A pool cleaner needs lift close under its top, so that it stays nearly weightless and rights itself. Four equal blocks supply it, two on each side of the middle.

- Lift: at least 0.9 N each, after the block's own weight, down to 3 m of water.
- Seat: two upright pegs, Ø10 and 14 mm high, 36 mm apart from front to rear. For two of the blocks they stand on a flat face; for the other two each stands on the end of a post, Ø15, and these ends are the seat.
- Room, measured from the line through the pegs: 24.5 mm toward the robot's middle, 43 mm outward. From the midpoint between the pegs: 44 mm to front and rear.
- Height over the seat: 30 mm at the inner limit, falling evenly to 18 mm at the outer one.
- It must stay on its pegs when the robot is turned over, and fit left and right.
- 80,000 a year.

Lift is volume, so the block fills its room: 64 × 84 mm in plan, 27 mm high at the inner edge and 17 mm at the outer, under the sloping skin. That is about 0.114 litres, or 1.1 N before the foam's small weight.

The foam has closed cells, since an open one would fill with water. It must also be stiff: 3 m of water press with 0.3 bar, and a soft foam, borne by little but its gas, would shrink by up to 23% and lift less than 0.9 N. Expanded polypropylene of 60 g/l shrinks by a few per cent at most and weighs 7 g a block, which leaves about 1.0 N. It is moulded to shape, with its flat foot at the parting and 1° of draft on the sides.

Two pockets of 9.5 mm take the 10 mm pegs, so the foam grips them and needs no glue or clip. They are 15 mm deep, 1 mm more than the pegs, so the block sits on its foot. The pegs stand off the block's middle but evenly front to rear. Turned by half a turn, the same block fits the other side with its low edge outward, and one mould serves all four places.

CAD program (CadQuery, mm):

```python
"""Float. The origin is the middle of its foot, 8 mm outward of the line through the pegs; x points outward, y runs along the robot, and z = 0 is the seat."""

import cadquery as cq

DRAFT = 0.6  # least draft of the mouldings
SIDES = (-1, 1)
FLOAT, FLOAT_H, FLOAT_PEG = (64, 84), (27, 17), (10, 14)  # plan; height at the inner and the outer edge; diameter and height of a peg
FLOAT_PEGS = [(-8, s * 18) for s in SIDES]

plan = cq.Sketch().rect(*FLOAT).vertices().fillet(5)
block = cq.Workplane("XY").placeSketch(plan).extrude(FLOAT_H[0], taper=1)

# the top slopes down from the inner to the outer edge
x, top = FLOAT[0] / 2, FLOAT_H[0] + 1
slope = (
    cq.Workplane("XZ")
    .polyline([(-x, FLOAT_H[0]), (x, FLOAT_H[1]), (x, top), (-x, top)])
    .close()
    .extrude(FLOAT[1], both=True)
)
block = block.cut(slope)

# pockets for the pegs
pegs = (
    cq.Workplane("XY")
    .pushPoints(FLOAT_PEGS)
    .circle((FLOAT_PEG[0] - 0.5) / 2)
    .extrude(FLOAT_PEG[1] + 1, taper=DRAFT)
)
result = block.cut(pegs)
```
